- A black trim piece that fills the chin of a toy robot's face.
- Datum: the middle of the seat's floor in the white ABS face shell.
- The seat is 15.5 × 12.7 mm at its floor, with rounded corners, and opens slightly toward the front.
- A 3 mm hole goes through the floor, 2.7 mm below the middle. The sleeve round it is 2.9 mm deep, with free room behind.
- Nothing sits behind it and nothing moves.
- Fingers pick at it. It must stay in for the toy's life and never need removal.
- Make 100,000 a year.

Since the trim never comes off, it can be cemented. ABS bonds to the ABS shell with solvent, and it moulds in black, so it needs no paint.

The block is 15.2 × 12.4 mm at its back, which leaves 0.15 mm all round in the seat. A peg of 2.94 mm goes into the 3 mm hole; the 0.06 mm between them holds the cement. At 3.2 mm long, the peg passes right through the sleeve. Its tip ends in free room, so the mould's gate can sit there and leave its mark out of sight.

A solid block 6 to 7 mm thick would sink at the face, so it is hollow from behind, with side walls of about 1.2 mm and 1.6 mm behind the main face. A raised bar with a groove crosses the upper part, and a small round dimple lies below it.

With a flat-bottomed hollow the bar would be 2.8 mm thick, and would still sink. So the hollow goes 1.2 mm deeper behind the bar, up to 1.2 mm from the bar's edges, and leaves 1.6 mm there too.

The peg runs on to the face as a post. A solid one, 3.6 mm thick, would also sink, so the post stands behind the dimple, which goes 4.2 mm deep into it. The post is 5.2 mm thick. This leaves a wall of 1.6 mm round the dimple, as thick as the face, because the gate on the peg's tip feeds the face through it; a thinner wall would freeze first and let the face sink.

The peg is therefore 0.8 mm below the middle of the seat, 1.9 mm higher than the shell's hole. In line with that hole, even the 3.6 mm post would leave the mould's steel between it and the lower wall only 0.3 to 0.5 mm thick and 4.2 mm deep, and it would soon break. Here that steel is at least 1.4 mm thick. The shell's designer is asked to move the hole and its sleeve up 1.9 mm before the moulds are made; the block doesn't go into the shell without that.

CAD program (CadQuery, mm):

```python
"""Chin block. The middle of the seat's floor is at (0, -27.5, -32.8); the face looks toward -y, and z is up."""

import math
import cadquery as cq


def tan(degrees):
    return math.tan(math.radians(degrees))


WALL, RIB = 1.6, 1.2
DRAFT = 1.5
RIB_DRAFT = 0.6
PEG, LAND, CEMENT = 3, 2.9, 0.06  # a peg of the trim, its straight length, and its play for solvent cement
CHIN, CHIN_Y, CHIN_SEAT, CHIN_PEG = (-7.6, 7.6, -39, -26.6), 34.5, 27.5, (0, -33.6)  # the shell's hole must move up 1.9 to meet the peg


def front(at, w):
    """A workplane that looks toward -y, at height w, with its origin at (x, z)."""
    return cq.Workplane("XZ", origin=(at[0], -w, at[1]))


def mound(outline, levels, r):
    """A solid through one rounded rectangle at several (height, growth)."""
    u0, u1, v0, v1 = outline
    middle = ((u0 + u1) / 2, (v0 + v1) / 2)
    sections = []
    for w, grow in levels:
        corner = max(r + grow, 0.2)
        inset = 2 * (grow - corner)
        sections.append(front(middle, w).rect(u1 - u0 + inset, v1 - v0 + inset).offset2D(corner).val())
    return cq.Workplane(obj=cq.Solid.makeLoft(sections, True))


def pocket(outline, w0, w1, r):
    """A drafted core, a rib's width inside an outline."""
    return mound(outline, [(w0, -RIB), (w1, -RIB - (w1 - w0) * tan(DRAFT))], r)


def post(at, d, w0, w1, draft):
    """A pin of diameter d at w0, growing by its draft toward w1."""
    return front(at, w0).circle(d / 2).extrude(w1 - w0, taper=-draft)


def make_chin_block():
    """The dimple cores the peg's post, and the hollow follows the bar, so that the face doesn't sink."""
    bar, dimple = (-6.8, 6.8, -31.8, -27.2), 2

    groove = front((0, -29.8), CHIN_Y - 0.4).rect(10.1, 0.9).extrude(1.4).edges("|Y").fillet(0.441)
    form = (
        mound(CHIN, [(CHIN_SEAT - 6, 0.1), (CHIN_Y - 2.2, -0.1), (CHIN_Y - 1.2, -1)], r=1.5)
        .union(mound(bar, [(CHIN_Y - 2.5, 0), (CHIN_Y - 0.7, -0.1), (CHIN_Y, -0.8)], r=1.2))
        .cut(post(CHIN_PEG, dimple, CHIN_SEAT + WALL, CHIN_Y, RIB_DRAFT))
        .cut(groove)
    )

    # A pin with a lead-in at its tip
    peg = (
        front(CHIN_PEG, CHIN_SEAT + 0.1)
        .circle((PEG - CEMENT) / 2)
        .extrude(-(LAND + 0.4))
        .faces(">Y")
        .chamfer(0.3)
    )
    hollow = (
        front((0, -32.8), CHIN_SEAT)
        .rect(30, 30)
        .extrude(-10)
        .union(pocket(CHIN, CHIN_SEAT - 1, CHIN_Y - 2.8, r=1.5))
        .union(pocket(bar, CHIN_Y - 3, CHIN_Y - WALL, r=1.2))
        .cut(peg)
        .cut(post(CHIN_PEG, dimple + 2 * WALL, CHIN_SEAT, CHIN_Y, RIB_DRAFT))
    )
    return form.cut(hollow)


result = make_chin_block()
```
